A dock empties a robot vacuum's bin through a port in its back. While the robot cleans, its own fan draws about 2 kPa in the bin and the port must stay shut; when the dock pulls with up to 20 kPa it must open by itself. The opening is 38 mm wide and 11.4 mm high, in a flat wall at the inner end of a tunnel 22 mm long. From the opening's lower edge, the tunnel's floor is 1.5 mm below and its roof 17.9 mm above, and its sides are 22.7 mm from the middle. Two pegs of 2.6 mm, 3 mm long, stand in the wall at 14.3 mm height, 12 mm each side of the middle. Dust and damp pass through; 100,000 a year.

A rubber sheet on the outer side of the wall is its own valve and hinge. The robot's suction presses it on the opening with 0.038 × 0.0114 × 2,000 = 0.9 N, and the dock's pull bends it outward. I cut it from 1 mm NBR, which is soft enough to bend at the low pressure of a bag that is filling up.

It measures 43.2 × 18.5 mm. That laps the opening by 2.6 mm at the sides and 1.1 mm below, and still clears the tunnel's walls, so it can't jam.

Above the opening 6 mm remain for glue. Two 2.8 mm holes fit over the pegs, which place the flap while the glue sets. They don't take the dock's pull, which runs along them and off their plain ends. The glue must hold it: 0.038 × 0.0114 × 20,000 = 8.7 N, or 0.2 N per mm of the flap's width, where a glue made for rubber bears 1 N/mm or more in peel. The corners are rounded by 1.5 mm.

The model, in build123d:

```python
"""Port flap, lying flat: x is measured from the opening's middle and y is the height, with the opening's lower edge at y = 22."""

from build123d import *

DRAFT = 0.6  # degrees, unless a call gives another; the flap is cut from sheet and has none
SIDES = (1, -1)  # left, right
DUST_Z = 20
PORT_X = 23
PORT_Z = 30
PORT_PEGS = [(s * 12, 36.3) for s in SIDES]


def rect(x0, x1, y0, y1, radius=0):
    with BuildSketch() as sketch:
        with Locations(((x0 + x1) / 2, (y0 + y1) / 2)):
            if radius:
                RectangleRounded(abs(x1 - x0), abs(y1 - y0), radius)
            else:
                Rectangle(abs(x1 - x0), abs(y1 - y0))
    return sketch.sketch


def discs(d, at=((0, 0),)):
    with BuildSketch() as sketch:
        with Locations(*at):
            Circle(d / 2)
    return sketch.sketch


def prism(sketch, start, end, draft=DRAFT, axis="Z", corner=0):
    """Has the sketch's size at start and narrows toward end, whose rim is rounded by corner. Along X the sketch is (y, z), along Y it is (x, z)."""
    plane, sign = {"X": (Plane.YZ, 1), "Y": (Plane.XZ, -1), "Z": (Plane.XY, 1)}[axis]
    length, solids = sign * (end - start), []
    for face in sketch.faces():
        solid = Solid.extrude(face, (0, 0, length))
        if draft:
            flanks = [f for f in solid.faces() if f.bounding_box().size.Z > abs(length) / 2]
            solid = solid.draft(flanks, Plane((0, 0, 0), z_dir=(0, 0, length)), draft)
        if corner:
            solid = solid.fillet(corner, solid.edges().filter_by_position(Axis.Z, length - 0.01, length + 0.01))
        solids.append(solid.moved(plane.offset(sign * start).location))
    return Part(solids)


def pad(sketch, start, end, draft=DRAFT, axis="Z", corner=0):
    add(prism(sketch, start, end, draft, axis, corner))


with BuildPart() as flap:
    pad(rect(-PORT_X + 1.4, PORT_X - 1.4, DUST_Z + 0.9, PORT_Z + 9.4, 1.5) - discs(2.8, PORT_PEGS), 0, 1, 0)

result = flap.part
```
